Please design the oil cylinder of the buggy's rear shock. Distances run down from the upper mounting axis.

- Top: the cylinder starts at 8.2 mm and bears a rubber seal 12 mm across. A cap screws on outside, 13 x 0.75 mm, down to 12.8 mm.
- Piston: 9.8 mm across, on a 3 mm rod, stroke 16 mm. At full extension its retaining clip rests on the cylinder's floor at 44.7 mm.
- Bottom: two O-rings, 3 x 1.5 mm, seal the rod. A seal cap, 10 mm across with an 8 x 0.5 mm inside thread, holds them in; its inner face lies at 49.5 mm.
- Spring collars with a 12.2 mm bore slide on from below.

In a landing the shock carries 142 N, partly through the oil and at full stroke through the seal cap. Grit and water outside. 40,000 a year.

The piston needs a smooth, round 10 mm bore, and the seals need a seat in line with it. The body is therefore turned from 6061-T6 aluminium and black anodised against wear.

Outside it is 12 mm, so that the collars slip over the 10 mm seal cap and up the cylinder. The wall is then 1 mm. If the oil took all 142 N, its 1.8 MPa would load the wall to 9 MPa; the same force straight down the wall gives 4 MPa.

The floor is a guide 1.2 mm long with a 3.2 mm hole for the rod. Beyond it a 5.5 mm seat, 3.6 mm deep, takes both O-rings. It leaves 1.25 mm beside the rod for a 1.5 mm ring, a squeeze of 0.25 mm.

The nose is threaded 8 mm outside for the seal cap and ends in a plain tip of 7.3 mm. Overall the body is 41.3 mm long.

CAD program (FreeCAD, mm):

```python
"""Rear shock body, at its slant and place in the buggy.

The front axle lies over the origin, z = 0 is the ground and +y is the rear.
The brief's distances run from the upper mounting axis, at top, toward foot; both are (x, z).
"""

import math

import FreeCAD as App
import Part
from FreeCAD import Vector

CLEAR = 3.2
BALL_END = 16
R = dict(y=265.5, top=(11, 103), foot=(67, 41), stroke=16)
CAP_END = 13
CAP_THREAD = 13
BODY_TOP, BODY_D, BORE, SEAL_D, SEAL_L, NOSE, GUIDE = 8.2, 12, 10, 5.5, 3.6, 0.9, 1.2
NOSE_THREAD = 8
NOSE_PITCH = 0.5
NOSE_L = 4
NOSE_TIP = 0.9
SEAT_FLOOR = 1.1
R["length"] = math.dist(R["top"], R["foot"])
R["seat"] = R["length"] - BALL_END - SEAT_FLOOR
R["nose"] = R["seat"] - R["stroke"]
R["floor"] = R["nose"] - NOSE - SEAL_L - GUIDE

NOSE_CORE = NOSE_THREAD - NOSE_PITCH


def shock_body(shock):
    end, floor, tip = shock["nose"] - NOSE, shock["floor"], NOSE_CORE / 2 - 0.1
    (top_x, top_z), (foot_x, foot_z) = shock["top"], shock["foot"]
    dx, dz = foot_x - top_x, foot_z - top_z
    profile = [
        (BORE / 2, BODY_TOP),
        (CAP_THREAD / 2, BODY_TOP),
        (CAP_THREAD / 2, CAP_END - 0.2),
        (BODY_D / 2, CAP_END - 0.2),
        (BODY_D / 2, end - NOSE_L),
        (NOSE_THREAD / 2, end - NOSE_L),
        (NOSE_THREAD / 2, end - NOSE_TIP),
        (tip, end - NOSE_TIP),
        (tip, end),
        (SEAL_D / 2, end),
        (SEAL_D / 2, floor + GUIDE),
        (CLEAR / 2, floor + GUIDE),
        (CLEAR / 2, floor),
        (BORE / 2, floor),
    ]
    points = [Vector(r, 0, z) for r, z in profile]
    face = Part.Face(Part.makePolygon(points + points[:1]))
    body = face.revolve(Vector(0, 0, 0), Vector(0, 0, 1), 360)
    # Placed on the shock's axis: local z runs from the top to the foot
    body.Placement = App.Placement(
        Vector(top_x, shock["y"], top_z),
        App.Rotation(Vector(0, 0, 1), Vector(dx, 0, dz)),
    )
    return body


result = shock_body(R)
Part.show(result)
```
